We need the piece between the floor and the front of a drum pedal's steel base plate. It stops the pedal sliding on bare boards and keeps steel off the floor.

Datum: the middle of the plate's front edge, measuring back and to each side. The plate is 140 mm wide for the first 71 mm, then narrows slowly. Under it sit four screw heads, 9.5 mm across and 2.75 mm high, at 43 mm back, ±42, and at 69 mm back, ±44. They must never touch the floor. Two 6 mm carpet spurs pass down at 69 mm back, ±58.

The foot adds up to 300 N. Expect damp, dirt and stage floors. Quantity: 20,000 a year.

Grip and a soft face point to natural rubber, cut flat with a steel-rule die and bonded to the plate.

It is 4 mm thick, which leaves 1.25 mm between the 2.75 mm screw heads and the floor. The pressure is only about 300 N / 10,000 mm² = 0.03 MPa, so it hardly squashes.

The pad is 134 × 78 mm and starts 3 mm behind the plate's front edge. It stays inside the plate all round, so no lip sticks out to be peeled off. The corners are R5.

Holes of 10.5 mm clear the screw heads by 0.5 mm all round, and 7 mm holes clear the spurs by the same. The narrowest web, between a screw hole and a spur hole, is 5.25 mm, wide enough to cut and handle without tearing.

CAD program (FreeCAD, mm):

```python
"""Front pad. The origin is on the floor, 49 mm behind the middle of the plate's front edge; +Y runs back and Z up."""

import FreeCAD as App
import Part
from FreeCAD import Vector

PAD_T = 4
FRONT_PAD_PLAN = [(67, -46), (67, 32)]
FRAME_SCREWS = [(42, -6), (44, 20)]
SPUR_AT = (58, 20)
SPUR_HOLE = 7
PAD_HOLE = 10.5
PAD_CORNER = 5
FRONT_PAD_HOLES = [*((at, PAD_HOLE) for at in FRAME_SCREWS), (SPUR_AT, SPUR_HOLE)]


def mirrored(half):
    return [*half, *((-x, y) for x, y in reversed(half))]


def pairs(*points):
    return [(side * x, y) for x, y in points for side in (-1, 1)]


outline = [Vector(x, y, 0) for x, y in mirrored(FRONT_PAD_PLAN)]
holes = FRONT_PAD_HOLES

pad = Part.Face(Part.makePolygon([*outline, outline[0]])).extrude(Vector(0, 0, PAD_T))
upright = [e for e in pad.Edges if abs(e.tangentAt(e.FirstParameter).z) > 0.99]
pad = pad.makeFillet(PAD_CORNER, upright)
for at, d in holes:
    pad = pad.cut([Part.makeCylinder(d / 2, PAD_T, Vector(x, y, 0)) for x, y in pairs(at)])

result = pad
Part.show(result)
```
